This panel closes the rear of a shallow upright chamber, 400 mm wide and 350 mm high, and carries three pivot pins. Each pin has an M4 stud and an 8 mm collar, and takes up to 50 N sideways, 12.5 mm in front of the panel; its far end is held too, by a spacer with a 10.5 mm flange.

Users move the pins, so studs must fit at these places, in mm from a zero 20 mm in from the left edge and 20 mm above the chamber's bottom: x 0 and 20 at heights 260, 280 and 300; x 0, 20, 40, 170, 190, 210, 300, 320, 340 and 360 at heights 0 and 20; and (-10, 320), (370, 320), (0, -10), (360, -10). The 5 mm side walls and top have tabs 50, 60 and 50 mm long, starting 50, 170 and 300 mm from the top or left. A 5 mm lid slides in from behind just below the chamber's bottom, and its 30 mm wide tongue, in the middle of a notch 50.8 mm wide and 5.4 mm deep, needs support at mid-width. Five a year, used indoors.

Thirty accurate holes and a notched outline in a flat sheet suit the laser: 5 mm acrylic, cut in one pass with nothing to set up between pieces.

The holes are 4.2 mm, close enough for the M4 stud to locate the pin. At 50 N the stud bears on the sheet with 50 / (4 x 5) = 2.5 MPa, which acrylic carries easily. At (-10, 320) and (370, 320) a pin's centre is only 5 mm from the side wall and the top. The collar clears them, but a spacer flange of 10.5 mm needs 5.25 mm and fouls both by 0.25 mm. The spacer's designer is therefore asked to turn the flange down to 9 mm on every spacer, which leaves 5 - 4.5 = 0.5 mm to the wall and the top. Until the spacers are turned down, no pin can go in these two holes. The notches are 0.2 mm longer than the tabs, a gap that cement fills.

The lid needs room to slide, so the lower edge is cut back 0.4 mm. For the tongue, a hanger 50 mm wide reaches 10 mm below the chamber. Its slot is 30.8 mm wide and 5.6 mm high, closed below by a bar 4.8 mm high. The lid's middle then rests in the panel itself, with no bracket to make or align.

The model, in FreeCAD:

```python
"""Back panel, seen from the front: x = 0 is its mid-width, y = 0 the chamber's bottom, z = 0 its rear face."""

import FreeCAD as App
import Part
from FreeCAD import Vector

SHEET = 5
CASE_W = 400
WINDOW_H = 350
FINGERS = [(50, 50), (170, 60), (300, 50)]  # start and length, from the left and from the top
FINGER_PLAY = 0.2
SLOT_PLAY = 0.4  # closed slots take the sheet at its thickest
HANGER_W = 50
HANGER_H = 10
TONGUE_W = 30
GRID_W = 360
GRID_LIFT = 20  # the holes' zero above the chamber's bottom
PIVOT_HOLE = 4.2  # locates a pin's M4 stud
PIVOT_HOLES = [
    *[(x, y) for x in (0, 20) for y in (260, 280, 300)],
    *[(x, y) for x in (0, 20, 40, 170, 190, 210, 300, 320, 340, 360) for y in (0, 20)],
    (-10, 320), (370, 320), (0, -10), (360, -10),
]


def fingers(y, play=0.0):
    """The three fingers of an edge that runs across the case."""
    return [
        Part.makeBox(length + play, SHEET, SHEET, Vector(start - CASE_W / 2 - play / 2, y - SHEET / 2, 0))
        for start, length in FINGERS
    ]


def upright_fingers(x, top, play=0.0):
    """The three fingers of an upright edge."""
    return [
        Part.makeBox(SHEET, length + play, SHEET, Vector(x - SHEET / 2, top - start - length - play / 2, 0))
        for start, length in FINGERS
    ]


def window(play):
    """The sheet with its notches at the top and the sides, and the pivot holes."""
    sheet = Part.makeBox(CASE_W, WINDOW_H, SHEET, Vector(-CASE_W / 2, 0, 0))
    cuts = fingers(WINDOW_H - SHEET / 2, play)
    for side in (-1, 1):
        cuts += upright_fingers(side * (CASE_W - SHEET) / 2, WINDOW_H, play)
    for x, y in PIVOT_HOLES:
        cuts.append(Part.makeCylinder(PIVOT_HOLE / 2, SHEET, Vector(x - GRID_W / 2, y + GRID_LIFT, 0)))
    return sheet.cut(cuts)


panel = window(FINGER_PLAY)
panel = panel.cut(Part.makeBox(CASE_W, SLOT_PLAY, SHEET, Vector(-CASE_W / 2, 0, 0)))  # the lid slides in under this edge

hanger = Part.makeBox(HANGER_W, HANGER_H + SLOT_PLAY, SHEET, Vector(-HANGER_W / 2, -HANGER_H, 0))
slot_w = TONGUE_W + 2 * SLOT_PLAY
slot_h = SHEET + SLOT_PLAY + FINGER_PLAY
hanger = hanger.cut(Part.makeBox(slot_w, slot_h, SHEET, Vector(-slot_w / 2, SLOT_PLAY - slot_h, 0)))

result = panel.fuse(hanger).removeSplitter()
Part.show(result)
```
